Half of the handle with which a driver plugs a 40 A charging cable into a car. The other half is drawn to fit it. Datum: nose axis at the front face; x back, y up; the seam holds the axis.

- Nose: 43.8 mm tube, 4 x 2 mm key at the bottom; flange 49.6 mm across, x 2.6 to 10.6, with 4.2 mm side notches.
- Latch lever: 12 mm wide, on a 3 x 20 mm pin at (36, 30); turns 6° between stops at y 28.5. Its 8 mm hub and, at x 60, the finger that works the microswitch reach below the stops, down to y 24.8.
- Spring: 7 mm across, standing on (77, 19).
- Microswitch: 5.3 mm thick, 2 mm holes at (61.5 ± 3.25, 19).
- Cable: 19 mm, leaving 35° downward through a boot with a 34 mm neck and a 37 x 2.5 mm flange.
- Screws: 2.9 x 13 mm, self-tapping, through the other half and 8.5 mm past the seam.
- 200 N from cable to lever pin, shared by both halves.
- Outdoors, drops; rain enters past the lever.
- 20,000 a year.

A handle split along its axis lets nose, lever, switch and cable be laid in from the side. This half is injection moulded in PC-ABS, tough for drops and flame-retardant round 40 A contacts, with 2.5 mm walls.

- The front is 55 mm across, to hold the 49.6 mm flange. The grip narrows to 46 mm.
- A rib traps the flange against the front wall, and a key in its side notch stops it turning. A slot in the wall admits the nose one way up only.
- Half the tug, 100 N, bears on 3.2 mm of the pin: 100 / (3 x 3.2) = 10 MPa.
- The lever's channel is 6.3 mm deep from the seam, 0.3 mm more than half the lever, and its floor forms both stops.
- Two ribs with 17.5 mm seats bite the cable by 1.5 mm, so a pull goes into the handle.
- Six hollow dowels locate the other half and pass its screws.
- Two notches low in the seam drain the rain.

The part in CadQuery (millimetres):

```python
"""Handle shell."""

from math import radians, tan
import cadquery as cq


def at(x, y):
    """A place in the seam plane."""
    return cq.Location((x, y, 0))


def turn(axis, angle):
    """A turn about an axis through the origin."""
    return cq.Location((0, 0, 0), axis, angle)


CABLE_D = 19
WALL = 3
BOOT_D = 34
BOOT_LIP = 2.5
BITE = 1.5  # what the clamps take off the cable's diameter
NOSE_D = 43.8
KEY_H = 2
DISC_D = 49.6
DISC_T = 3.5
RETAINER_T = 2.5
KEY_W = 4
COLLAR_T = 2
SHELL, BARREL_R, HANDLE_R, NECK_X, SWEEP_R, SWEEP, TAIL_L = 2.5, 27.5, 23, 95, 110, 35, 40
TAIL = at(NECK_X, -SWEEP_R) * turn((0, 0, 1), -SWEEP) * at(0, SWEEP_R)
CLAMP_XS = (1, 17)
HANDLE_SCREWS = [at(x, s * y) for x, y in ((24, 22.5), (90, 17)) for s in (-1, 1)] + [TAIL * at(sum(CLAMP_XS) / 2, s * 17) for s in (-1, 1)]
DOWEL_D = 5.4
DOWEL_H = 1.5
LEVER_W = 12
CHANNEL_Y = 28.5
PIVOT = (36, 30)
PIVOT_L = 20
SPRING_X = 77
SPRING_Y = 19
SPRING_D = 7
SWITCH = (61.5, 19)
SWITCH_T = 5.3
SWITCH_HOLES = (-3.25, 3.25)
SWITCH_PINS = [at(SWITCH[0] + x, SWITCH[1]) for x in SWITCH_HOLES]
DISC_X = SHELL + 0.1


def placed(tool, *places):
    """Copies of the tool, one at each place."""
    return cq.Workplane().newObject([tool.val().moved(place) for place in places])


def post(d, z0, z1, draft=1.0):
    """A round boss or core pin, d across at z0, that narrows toward z1."""
    h = abs(z1 - z0)
    cone = cq.Solid.makeCone(d / 2, d / 2 - h * tan(radians(draft)), h, cq.Vector(0, 0, z0), cq.Vector(0, 0, z1 - z0))
    return cq.Workplane(obj=cone)


def drafted(sketch, z0, z1, draft=1.0):
    """The sketch at z0, drawn to z1 with draft."""
    return sketch.extrude(z1 - z0, taper=draft).translate((0, 0, z0))


def oblong(w, l, r):
    return cq.Workplane().placeSketch(cq.Sketch().rect(w, l).vertices().fillet(r))


def slot(l, w, angle=0):
    return cq.Workplane().slot2D(l, w, angle)


def outline(points, radius=0.0):
    sketch = cq.Sketch().polygon([*points, points[0]])
    if radius:
        sketch = sketch.vertices().fillet(radius)
    return cq.Workplane().placeSketch(sketch)


def half_disc(r, x=0):
    """The section of a handle half, across the X axis."""
    return cq.Workplane("YZ", origin=(x, 0, 0)).moveTo(-r, 0).threePointArc((0, r), (r, 0)).close()


def handle_body(inset):
    """Half of the handle, above z = 0, less inset all round."""
    r = HANDLE_R - inset
    profile = (
        cq.Sketch()
        .polygon([(inset, 0), (NECK_X, 0), (NECK_X, r), (80, r), (45, BARREL_R - inset), (inset, BARREL_R - inset), (inset, 0)])
        .vertices(cq.selectors.BoxSelector((40, 1, -1), (85, 40, 1)))
        .fillet(150)
    )
    barrel = cq.Workplane().placeSketch(profile).revolve(180, (0, 0, 0), (1, 0, 0))
    bend = half_disc(r, NECK_X).revolve(SWEEP, (-SWEEP_R, 0, 0), (-SWEEP_R, -1, 0))
    tail = half_disc(r).extrude(TAIL_L - inset)
    return barrel.union(bend).union(placed(tail, TAIL))


def hood():
    """The cheeks beside the latch lever."""
    return drafted(outline([(0, 15), (108, 12), (114, 19), (96, 36), (72, 37), (52, 42), (20, 42), (0, 35)], 4), 0, LEVER_W / 2 + 3.2, 2)


def channel():
    """The lever's room; its hub and finger pass through the floor."""
    x0, x1, dip = PIVOT[0] - 5.5, SWITCH[0] + 3, CHANNEL_Y - 4.5
    return drafted(outline([(-5, CHANNEL_Y), (x0, CHANNEL_Y), (x0, dip), (x1, dip), (x1, CHANNEL_Y), (120, CHANNEL_Y), (120, 50), (-5, 50)]), 0, LEVER_W / 2 + 0.3)


def drains():
    """Notches in the seam that let out the rain which passes the lever."""
    return placed(drafted(oblong(3, 8, 0.5), 0, 0.8, 3), at(PIVOT[0], 1 - BARREL_R), TAIL * at(-2, 1 - HANDLE_R))


def key_notch():
    """In the front wall, for the key of the nose, which so goes in one way up only."""
    return drafted(oblong(2 * SHELL + 2, 2 * KEY_H + 0.6, 0.3), 0, KEY_W / 2 + 0.1).translate((0, -NOSE_D / 2, 0))


def rib(seat_r, t=2.1):
    """A rib across a handle half, with a half-round seat."""
    seat = cq.Workplane("YZ").circle(seat_r).extrude(2, both=True)
    return drafted(slot(60, t, 90), BARREL_R, 0, 0.6).cut(seat)


def handle_half(boss_d):
    """What both halves of the handle share."""
    discs = DISC_X + DISC_T + COLLAR_T + RETAINER_T
    half = handle_body(0).union(hood())

    # draft on both ends
    waste = cq.Workplane().box(120, 120, 20).translate((0, 0, -10))
    for end in (turn((0, 1, 0), 91), TAIL * at(TAIL_L, 0) * turn((0, 1, 0), -91)):
        half = half.cut(placed(waste, end))
    half = half.union(placed(post(9, 0, PIVOT_L / 2 + SHELL, 3), at(*PIVOT)))

    # the room inside, less ribs and bosses
    room = (
        handle_body(SHELL)
        .union(drafted(outline([(16, 12), (106, 12), (110, 19), (103.5, CHANNEL_Y - WALL), (16, CHANNEL_Y - WALL)]), 0, LEVER_W / 2 + 0.5, 2))
        .cut(placed(rib(DISC_D / 2 - 3, 2.8), at(discs + 1.4, 0)))
        .cut(placed(rib(14), TAIL * at(TAIL_L - SHELL - BOOT_LIP - 1.1, 0)))
        # cable clamp
        .cut(placed(rib((CABLE_D - BITE) / 2), *[TAIL * at(x, 0) for x in CLAMP_XS]))
        # key for the side notch of the nose's flange
        .cut(placed(drafted(slot(12, KEY_W - 0.2), BARREL_R, DISC_D / 2 - 2), at(DISC_X + 4, 0)))
        .cut(placed(post(boss_d, BARREL_R, 0, 0.8), *HANDLE_SCREWS))
        .cut(placed(post(4.2, BARREL_R, SWITCH_T / 2), *SWITCH_PINS))
        # spring seat
        .cut(placed(drafted(slot(SPRING_D + 6, 3), BARREL_R, 0, 0.5), at(SPRING_X, SPRING_Y - 0.6)))
    )

    spring = cq.Workplane("XZ", origin=(SPRING_X, SPRING_Y, 0)).circle(SPRING_D / 2 + 0.5).extrude(-12)
    pivot = cq.Workplane(origin=(*PIVOT, 0)).circle(1.55).extrude(PIVOT_L / 2 + 0.2)
    nose = cq.Workplane("YZ", origin=(SHELL / 2, 0, 0)).circle(NOSE_D / 2 + 0.1).extrude((SHELL + 0.1) / 2, both=True)
    boot = cq.Workplane("YZ", origin=(TAIL_L - SHELL / 2, 0, 0)).circle(BOOT_D / 2 + 0.05).extrude((SHELL + 0.1) / 2, both=True)
    return (
        half.cut(room)
        .cut(channel())
        .cut(drains())
        .cut(key_notch())
        .cut(spring)
        .cut(pivot)
        .cut(placed(post(4.4, LEVER_W / 2, LEVER_W / 2 + 1, 40), at(*PIVOT)))  # lead-in
        .cut(nose)
        .cut(placed(boot, TAIL))
    )


shell = (
    handle_half(7.8)
    # hollow dowels that locate the lid
    .union(placed(post(DOWEL_D, 0, -DOWEL_H, 3), *HANDLE_SCREWS))
    .cut(placed(post(3.2, -DOWEL_H, 0), *HANDLE_SCREWS))
    .cut(placed(post(2.45, 0, 11, 0.5), *HANDLE_SCREWS))
    # pins halfway into the microswitch
    .union(placed(post(1.85, SWITCH_T / 2, 0, 0.5), *SWITCH_PINS))
    .mirror("XY")
)

result = shell
```
